A conveyor's idler roller turns on a fixed shaft, and this piece carries the bearing at each of its ends. The roller is a steel tube with a seat bored 46.5 mm across and 21 mm deep. The bearing is a sealed 6201 with C3 clearance: 32 mm outside, 12 mm bore, 10 mm wide. Measured from the tube's end, it must lie from 3 to 13 mm deep. Its inner ring slides on the shaft and meets a shoulder on the roller's inner side, so the piece must push the bearing inward when the roller drifts. Belt tension loads each bearing with about 1,000 N, at up to 380 rpm in both directions. There are two in a robot, so 2,000 a year.

The roller runs true only if the bearing seat is concentric with the outside. Both are therefore turned in one chucking, from free-cutting steel bar. Steel also matches the tube, so the press fit does not change with temperature.

The outside is 46.56 mm, 0.06 mm over the tube's bore, and presses in to the seat's full depth of 21 mm. A tapered lead 1 mm long starts it straight. The bearing seat is 31.98 mm across, a light press on the outer ring, which turns under a steady belt pull and would creep in a loose seat.

A 3 mm lip at the outer end, bored 27 mm, stops the bearing at the required depth. When the roller drifts, the lip at the trailing end pushes its bearing against the shaft's shoulder. The bearing goes in from the inner end, before the cap enters the tube. The 7.3 mm wall keeps the seat round under both presses.

The part in FreeCAD (millimetres):

```python
"""Idler cap. z = 0 is its inner end, 21 mm deep in the tube; the tube's end is at z = 21."""

import FreeCAD as App
import Part
from FreeCAD import Vector

ROLLER_SEAT, SEAT_DEPTH, PRESS = 46.5, 21, 0.06
BEARING_D = 32
LIP_D = 27
LIP_T = 3


def half_section(points):
    """A closed (radius, z) outline, to be revolved about z."""
    corners = [Vector(r, 0, z) for r, z in points]
    return Part.Face(Part.makePolygon(corners + corners[:1]))


LEAD_IN = 0.5
PLUG_R = (ROLLER_SEAT + PRESS) / 2
PLUG_LEAD = [(PLUG_R - 0.3, 0), (PLUG_R, 1)]


def bearing_seat(fit, depth, length):
    """The bore for a 6201, from its mouth at z = 0 to the far side of the lip."""
    seat = (BEARING_D + fit) / 2
    return [(seat + LEAD_IN, 0), (seat, LEAD_IN), (seat, depth), (LIP_D / 2, depth), (LIP_D / 2, length)]


CAP_SEAT = bearing_seat(-0.02, SEAT_DEPTH - LIP_T, SEAT_DEPTH)  # N7


def make_idler_cap():
    section = half_section([*PLUG_LEAD, (PLUG_R, SEAT_DEPTH), *CAP_SEAT[::-1]])
    return section.revolve(Vector(0, 0, 0), Vector(0, 0, 1), 360)


result = make_idler_cap()
Part.show(result)
```
